The lower half of a high-altitude aeroplane's round fuselage pod needs a permanent cover. Lengths run forward along the pod's axis.

- It closes the pod from 4 to 1,650 mm, up to the horizontal plane through the axis, where a removable upper half meets it.
- Five round frames, 139 mm in radius and 24 mm wide, stand at 16, 300, 770, 1,240 and 1,650.
- It runs flush, within 1 mm, into a rear fairing of 140 mm radius and a nose cap of 140.8 mm.
- On the bottom line, three plug and switch bodies of 21.7 mm, made for 22 mm holes, pass at 145, 190 and 235. Brackets inside take their push and pull.
- A camera housing hangs at 1,585 on two 2.9 mm screws, 24 mm ahead and behind. Its lead needs a 22 mm way. In landing it presses up with 320 N against a bridge inside.
- Air from +20 to -70 °C; the frames stand on carbon tubes.
- Two a year, with no money for moulds.

Length and cold decide the material. A nylon shell 1,646 mm long would shrink about 15 mm at -70 °C and tear off frames held by carbon tubes. Birch plywood shrinks about 0.7 mm.

The sheet is 0.8 mm thick. Bent to a 140 mm radius, its faces strain 0.4 / 140 = 0.3%, which steamed birch takes over a simple form. It is laser-cut flat with all its holes, so no mould is needed.

The shell stops 0.1° short of the half circle at each edge, which leaves a narrow seam to the upper half. It is bonded to the frames and needs no screw holes along its edges.

All openings lie on the bottom line: three of 22 mm for the plugs and switch, one of 22 mm for the camera's lead, and two of 3.4 mm that clear the housing's screws. The landing load passes straight through the sheet into the bridge, so the skin needs no thickening there.

The part in CadQuery (millimetres):

```python
"""Belly."""

import cadquery as cq

POD_R = 140
POD_T = 0.8
POD_X = (4, 1650)
CAMERA_X = 1585
ARMING_X = 235
ARMING = (22, 40)  # hole and length of the arming plug's socket
SWITCH_X = 190
CHARGE_X = 145
SKID_SCREW_X = (-24, 24)

CAMERA_WAY = 22
BELLY_HOLES = [(CAMERA_X, CAMERA_WAY), *((CAMERA_X + x, 3.4) for x in SKID_SCREW_X), *((x, ARMING[0]) for x in (ARMING_X, SWITCH_X, CHARGE_X))]
SEAM_GAP = 0.1  # degrees
start = 180

shell = (
    cq.Workplane("XY")
    .moveTo(POD_X[0], POD_R - POD_T)
    .rect(POD_X[1] - POD_X[0], POD_T, centered=False)
    .revolve(180 - 2 * SEAM_GAP, (0, 0, 0), (1, 0, 0))
    .rotate((0, 0, 0), (1, 0, 0), start + SEAM_GAP)
)
for x, d in BELLY_HOLES:
    shell = shell.cut(cq.Workplane("XY", origin=(x, 0, -POD_R)).circle(d / 2).extrude(10, both=True))

result = shell
```
